Front body cover of a patrol robot. Use x from the middle plane, y rearward from the arm's shoulder axis, z above the floor.

It rests on a bumper plate at z 78, with screws from below at x ±125, y -42. The arm's pedestal has outer faces at x ±61 and an M3 thread in each at y 30, z 302. The arm and its chains rise through the top within x ±63, from y -56 rearward.

On top, at z 333, stands a sensor pod 162 wide. Its screws come from below at x ±71, y -46 and -16. Hoods over the chains are screwed down at x ±70, y -5 and 15. A 166 mm bar at y -67, z 276 braces the two side walls.

Behind y 58 follows the deck cover. Its front edge must not sag onto the chains, and the nose goes on after it. Corner covers, 4 mm thick, are screwed to the nose at x ±188, y -17, z 90. Stay behind y -103.

60 a year, no mould budget.

So many bosses and openings in one shell, at 60 a year, call for printing: PA12 with a 3 mm wall, filled and painted.

The raised middle is 172 mm wide, a little more than the pod that stands on it. Its walls are far from the pedestal, so a 12 mm post reaches in from each to x 61, and a long M3 screw pulls it tight there. The brace bar fits between the inner faces at x ±83.

The deck is already in place when the nose slides on. Two lugs, 10 × 10 mm, therefore reach 14 mm past the seam under the deck's front. Their tips are cut to a 7 mm ramp, which lifts the deck's edge as the nose comes home and then carries it clear of the chains.

At the front corners tongues run out behind the corner covers and take their screws. Feet for the bumper plate, and short posts for the hoods, have 2.3 mm holes for thread-forming screws.

The model, in FreeCAD:

```python
"""Nose. Here y starts 254 behind the shoulder axis, so it is the brief's y less 254; x and z are the brief's."""

import math
import FreeCAD as App
import Part
from FreeCAD import Vector

SEAM = 0.3  # between covers
SHOULDER_Y = -254
HALF = 195
BLACK_WALL, BLUE_WALL, PROUD = 4, 3, 1.5  # the ribbed corner covers are black, and stand proud of the blue nose and deck
LEDGE_Z, SKIRT_Z = 78, 33
TOP_Z, TOP_RISE = 311, 0.1  # side decks: height at y = 0, and rise toward the tail
CORNER, BAND_IN, FACET_IN = (HALF, -265), (160, -294), (80, -329)
REAR = 0  # the full outlines stop here, well behind the nose
NOSE_R = 24
DECK_OUTLINE = [(155.6, -300), (117, -21)]
SPINE_HALF, SPINE_Z = 86, 333
PROW_SIDE, PROW_TIP, PROW_R, CHIN_Z = -334, -348, 27, 122
NOSE_SEAM = -196
DECK_LUG_W, DECK_LUG_H, DECK_LUG_REACH = 10, 10, 14  # on the nose, under the front of the deck's spine
SLOT_HALF = 24
SLOT_REAR = -140
BAY_X = 63
SPINE_SCREW, STAY_SCREW, CORNER_SCREW = (-224, 302), (-321, 276), (36, 90)
POD_FEET = [(71, -300), (71, -270)]
PED_X = (46, 61)
CLEAR = {3: 3.4}  # ISO 273 medium
TAPPING_PILOT = 2.3


def both(points):
    return [(s * p[0], *p[1:]) for s in (-1, 1) for p in points]


def whole(half):
    """A symmetric outline from its right half."""
    return [*half, *[(-x, *rest) for x, *rest in reversed(half) if x]]


SIDES = (-1, 1)
UP = Vector(0, 0, 1)
BAND_ANGLE = math.degrees(math.atan2(CORNER[1] - BAND_IN[1], CORNER[0] - BAND_IN[0]))
BANDS = {s: App.Placement(Vector(s * BAND_IN[0], BAND_IN[1], 0), App.Rotation(UP, s * BAND_ANGLE)) for s in SIDES}  # the ribbed corners' fronts: x along them, y into the body, z up


def shrunk(points, inset):
    """A counterclockwise outline with its sides moved inward, its corners kept sharp."""
    corners = [Vector(x, y, 0) for x, y in points]
    moved = []
    for k, corner in enumerate(corners):
        u = (corner - corners[k - 1]).normalize()
        v = (corners[(k + 1) % len(corners)] - corner).normalize()
        p = corner + UP.cross(u + v) * (inset / (1 + u.dot(v)))
        moved.append((p.x, p.y))
    return moved


def prism(points, z0, z1):
    """Extrudes an x, y outline from z0 to z1."""
    corners = [Vector(x, y, z0) for x, y in points]
    return Part.Face(Part.makePolygon(corners + corners[:1])).extrude(Vector(0, 0, z1 - z0))


def side_prism(points, x0, x1):
    """Extrudes a y, z outline from x0 to x1."""
    corners = [Vector(x0, y, z) for y, z in points]
    return Part.Face(Part.makePolygon(corners + corners[:1])).extrude(Vector(x1 - x0, 0, 0))


def brick(x0, x1, y0, y1, z0, z1):
    (x0, x1), (y0, y1), (z0, z1) = sorted((x0, x1)), sorted((y0, y1)), sorted((z0, z1))
    return Part.makeBox(x1 - x0, y1 - y0, z1 - z0, Vector(x0, y0, z0))


def rod(d, length, at, way):
    return Part.makeCylinder(d / 2, length, at, way)


def counterbored(at, way, d, depth, head_d, head_depth):
    return [rod(head_d, head_depth, at, way), rod(CLEAR[d], depth, at, way)]


def hull(inset):
    """The body without its spine, inset from the black covers' outside."""
    plan = shrunk(whole([FACET_IN, BAND_IN, CORNER, (HALF, REAR)]), inset)
    body = prism(plan, SKIRT_Z - inset, SKIRT_Z - inset + 330)
    top = TOP_Z - inset * math.hypot(1, TOP_RISE)
    above = [(-400, top - 400 * TOP_RISE), (100, top + 100 * TOP_RISE), (100, 400), (-400, 400)]
    body = body.cut(side_prism(above, -HALF - 10, HALF + 10)).Solids[0]
    front = [e for e in body.Edges if e.CenterOfMass.z > 250 and e.CenterOfMass.y < CORNER[1]]
    return body.makeFillet(NOSE_R - inset, front)


def spine(inset):
    """The raised middle with its prow and chin."""
    plan = shrunk(whole([(0, PROW_TIP), (SPINE_HALF, PROW_SIDE), (SPINE_HALF, REAR)]), inset)
    top = SPINE_Z - inset
    body = prism(plan, LEDGE_Z - 10, top)
    prow = [e for e in body.Edges if e.CenterOfMass.z > top - 0.01 and e.CenterOfMass.y < -300]
    body = body.makeFillet(PROW_R - inset, prow)
    # the chin slopes back from the prow's tip
    run, drop = PROW_SIDE - PROW_TIP, CHIN_Z - LEDGE_Z - 2
    slope = math.hypot(run, drop)
    y, z = PROW_TIP + inset * drop / slope, CHIN_Z + inset * run / slope
    chin = [(y - run, z + drop), (y - run, z - 2 * drop), (y + 2 * run, z - 2 * drop)]
    body = body.cut(side_prism(chin, -SPINE_HALF - 10, SPINE_HALF + 10)).Solids[0]
    if not inset:
        rim = [e for e in body.Edges if abs(abs(e.CenterOfMass.x) - SPINE_HALF) < 0.01 and e.CenterOfMass.z > SPINE_Z - 1]
        body = body.makeFillet(2.5, rim)
    return body


GUARD_HEEL = 9  # the chains run down toward the rear


def shoulder_bay(side):
    """Half length of the opening that a chain and its pedestal plate pass through."""
    return 55.5 if side > 0 else 32


def blue_shell():
    shell = hull(PROUD).fuse(spine(0)).removeSplitter()
    shell = shell.cut(hull(PROUD + BLUE_WALL).fuse(spine(BLUE_WALL)).removeSplitter())
    deck_plan = shrunk(whole([(DECK_OUTLINE[0][0], -380), *DECK_OUTLINE]), SEAM / 2)
    shell = shell.common(prism(deck_plan, LEDGE_Z, SPINE_Z + 1))
    openings = [brick(-SLOT_HALF, SLOT_HALF, SHOULDER_Y - 50, SLOT_REAR, SPINE_Z - 15, SPINE_Z + 1)]
    for s in SIDES:
        openings.append(brick(0, s * BAY_X, SHOULDER_Y - shoulder_bay(s), SHOULDER_Y + shoulder_bay(s) + GUARD_HEEL, SPINE_Z - 15, SPINE_Z + 1))
    for opening in openings:
        shell = shell.cut(opening)
    return shell.removeSplitter()


def deck_zone(grow):
    return whole([(BAY_X - 1 + grow, SHOULDER_Y - grow), (BAY_X - 1 + grow, NOSE_SEAM - grow), (HALF, NOSE_SEAM - grow), (HALF, REAR)])


NOSE_FEET = both([(125, -296)])
GUARD_SCREWS = {s: [(s * (BAY_X + 7), SHOULDER_Y + dy) for dy in (-5, 15)] for s in SIDES}


def make_nose():
    nose = blue_shell().cut(prism(deck_zone(SEAM), LEDGE_Z, SPINE_Z + 1))
    added, holes = [], []

    behind = hull(BLACK_WALL)
    for s in SIDES:
        # reaches behind the ribbed corner and takes its screw
        tongue = brick(-14 * s, 40 * s, 0, 14, LEDGE_Z, 96).transformed(BANDS[s].toMatrix())
        added.append(tongue.common(behind))
        at = BANDS[s].multVec(Vector(s * CORNER_SCREW[0], BLACK_WALL - 1, CORNER_SCREW[1]))
        way = BANDS[s].Rotation.multVec(Vector(0, 1, 0))
        holes.append(rod(TAPPING_PILOT, 1 + 9, at, way))

    inside = hull(PROUD + 1)
    for x, y in NOSE_FEET:
        added.append(brick(x - 6, x + 6, y - 15, y + 6, LEDGE_Z, LEDGE_Z + 16).common(inside))
        holes.append(rod(TAPPING_PILOT, 13, Vector(x, y, LEDGE_Z), UP))

    for s in SIDES:
        inward = Vector(-s, 0, 0)
        added.append(rod(12, SPINE_HALF - 1 - PED_X[1], Vector(s * (SPINE_HALF - 1), *SPINE_SCREW), inward))
        holes += counterbored(Vector(s * SPINE_HALF, *SPINE_SCREW), inward, 3, 30, 6.5, 1)
        holes += counterbored(Vector(s * SPINE_HALF, *STAY_SCREW), inward, 3, BLUE_WALL, 6.5, 1)
        for x, y in GUARD_SCREWS[s]:
            added.append(rod(8, 9, Vector(x, y, SPINE_Z - 10), UP))
            holes.append(rod(TAPPING_PILOT, 9, Vector(x, y, SPINE_Z - 9), UP))
    for x, y in both(POD_FEET):
        holes.append(rod(3.4, 6, Vector(x, y, SPINE_Z - 6), UP))

    wall, under, root, tip = SPINE_HALF - BLUE_WALL, SPINE_Z - BLUE_WALL, NOSE_SEAM - DECK_LUG_REACH, NOSE_SEAM + DECK_LUG_REACH
    lug = [(root, under), (tip - 7, under), (tip, under - 7), (tip, under - DECK_LUG_H), (root, under - DECK_LUG_H)]
    for s in SIDES:  # lugs carry the deck's front clear of the chains; their ramps pick it up as the nose slides on
        added.append(brick(s * (wall - DECK_LUG_W), s * (wall + 1), root, NOSE_SEAM - SEAM, under - DECK_LUG_H, under + 1))
        added.append(side_prism(lug, s * (wall - DECK_LUG_W), s * (wall - SEAM)))

    for piece in added:
        nose = nose.fuse(piece)
    nose = nose.removeSplitter()
    for hole in holes:
        nose = nose.cut(hole)
    return nose.removeSplitter()


result = make_nose()
Part.show(result)
```
